This is the earthed body of an overhead fused switch. Datum: outer corner of back and lower wall at the line end; x along, y up, z to the front. End walls and cover are drawn for 515 x 245 x 124 outside.

- Contacts and insulator leave through the back within x 20–84, y 85–132 and x 84–126, y 41–155; an earth blade leaves at x 26–43, just below y 143, riveted (4 mm) at (34.5, 151).
- M5 screws into the back: (12.5, 97), (134, 25), (134, 168), (185, 98±29.5), (281, 98±27), (375 and 433, 98±27), earth lug (395, 215).
- Later ratings: (147 and 263, 98±18), (298, 313, 338 and 349, 98±27).
- The earth lug, 19 wide, centred at x 415.5, must not turn.
- Lower wall: 32 mm bush at x 214, 8 mm spigot at x 349, both z 45.
- Upper wall: 6 mm pin at x 214, z 45; 50.4 conduit hole at x 420, z 58.

The duct stands 4 mm behind. 1,500 a year, no large dies.

Back and both long walls are one channel of 1.5 mm DC01, folded twice, so the only seams are at the ends. It is turret-punched rather than laser-cut because the punch also forms the sheet, and no large die is needed.

M5 in 1.5 mm steel would have under two threads. Each of the 24 screw places is therefore extruded into a collar 1.5 mm high and tapped, giving 3 mm of thread. The collars point out of the back and still leave 2.5 mm to the duct.

Two half-sheared pegs, 5 mm across and 0.9 high, stand 19.6 mm apart face to face and keep the 19 mm earth lug from turning.

One stepped window, x 13–128 and y 39–161 at its widest, lets the contacts out. Its edge at y 143 leaves metal for the earth rivet. The bush and spigot holes have 0.2 mm of play. Eight 3.8 mm holes complete the back. The piece is welded up with its neighbours and painted. The 24 threads and the seats of the earth lug and earth blade are masked first, because paint there could break the earth path.

The part in CadQuery (millimetres):

```python
"""Box. The origin is the brief's datum, but the box lies along -x: the brief's x 214 is -214 here."""

import cadquery as cq

LENGTH, WIDTH, DEPTH = 515, 245, 124
SHEET = 1.5
WINDOW = [(-13, 143), (-13, 106), (-19, 106), (-19, 39), (-128, 39), (-128, 161), (-63, 161), (-63, 143)]
CONDUIT_AT, CONDUIT_D = (-420, 58), 50.4  # trade size 1 1/2 conduit
MID = 98  # middle pole, and the duct's centre line
SPARE_COLLARS = {18: (-147, -263), 27: (-298, -313, -338, -349)}  # for the bases of other ratings
SPARE_HOLES, SPARE_D = [(-30, 34), (-30, 25), (-40, 9), (-289.5, 71), (-289.5, 125), (-333, 80), (-333, 116), (-368, 76)], 3.8
COLLAR_THREAD, COLLAR_H = 5, 1.5  # extruded out of the back, and tapped
MIDDLE_X = -34.5
BLOCK_SCREWS = [(-12.5, 97), (-134, 168), (-134, 25)]
EARTH_RIVET = (MIDDLE_X, 151)
AXIS_X, AXIS_Z = -214, 45  # the pin in the top wall is put in line with the handle
FUSE_PLAY = 1
CLIP_IN = 11.5
LUG_W = 19
LUG_L = 16
LUG_X = -CLIP_IN - FUSE_PLAY - LUG_L / 2
EARTH_LUG, PEG_D, PEG_H = (-395, 215), 5, 0.9
PEGS = [(EARTH_LUG[0] + LUG_X, EARTH_LUG[1] + side * (LUG_W + PEG_D + 0.6) / 2) for side in (-1, 1)]  # keep it from turning
BASE_SCREWS = [(x, side * y) for x, y in ((-185, 29.5), (-281, 27)) for side in (-1, 1)]
LOAD_SCREWS = [(x, side * 27) for x in (-375, -433) for side in (-1, 1)]
PIN_D = 6
PLAY = 0.2
FLANGE_D = 32
SPIGOT_D = 8
POST_AT = (-135, 0)

SPARE_PLACES = [(x, side * y) for y, row in SPARE_COLLARS.items() for x in row for side in (-1, 1)]
COLLARS = [*BLOCK_SCREWS, EARTH_LUG, *[(x, MID + y) for x, y in BASE_SCREWS + LOAD_SCREWS + SPARE_PLACES]]


def channel():
    inside = (
        cq.Workplane(origin=(-LENGTH, SHEET, SHEET))
        .box(LENGTH, WIDTH - 2 * SHEET, DEPTH - SHEET, centered=False)
        .edges("|X and <Z")
        .fillet(SHEET)
    )
    back = (
        cq.Workplane()
        .polyline(WINDOW)
        .close()
        .pushPoints(SPARE_HOLES)
        .circle(SPARE_D / 2)
        .pushPoints([EARTH_RIVET])
        .circle(4.2 / 2)
        .extrude(SHEET)
    )
    handle_wall = (
        cq.Workplane("XZ")
        .pushPoints([(AXIS_X, AXIS_Z)])
        .circle((FLANGE_D + PLAY) / 2)
        .pushPoints([(AXIS_X + POST_AT[0], AXIS_Z + POST_AT[1])])
        .circle((SPIGOT_D + PLAY) / 2)
        .extrude(-SHEET)
    )
    top_wall = (
        cq.Workplane("XZ", origin=(0, WIDTH, 0))
        .pushPoints([CONDUIT_AT])
        .circle(CONDUIT_D / 2)
        .pushPoints([(AXIS_X, AXIS_Z)])
        .circle((PIN_D + PLAY) / 2)
        .extrude(SHEET)
    )
    return (
        cq.Workplane(origin=(-LENGTH, 0, 0))
        .box(LENGTH, WIDTH, DEPTH, centered=False)
        .edges("|X and <Z")
        .fillet(2 * SHEET)
        .cut(inside)
        .cut(back)
        .cut(handle_wall)
        .cut(top_wall)
    )


collars = cq.Workplane(origin=(0, 0, -COLLAR_H)).pushPoints(COLLARS)
pegs = cq.Workplane().pushPoints(PEGS)  # half-sheared

result = (
    channel()
    .union(collars.circle((COLLAR_THREAD + SHEET) / 2).extrude(COLLAR_H))
    .cut(
        cq.Workplane(origin=(0, 0, -COLLAR_H))
        .pushPoints(COLLARS)
        .circle(COLLAR_THREAD / 2)
        .extrude(COLLAR_H + SHEET)
    )
    .union(pegs.circle(PEG_D / 2).extrude(SHEET + PEG_H))
    .cut(cq.Workplane().pushPoints(PEGS).circle(PEG_D / 2).extrude(PEG_H))
)
```
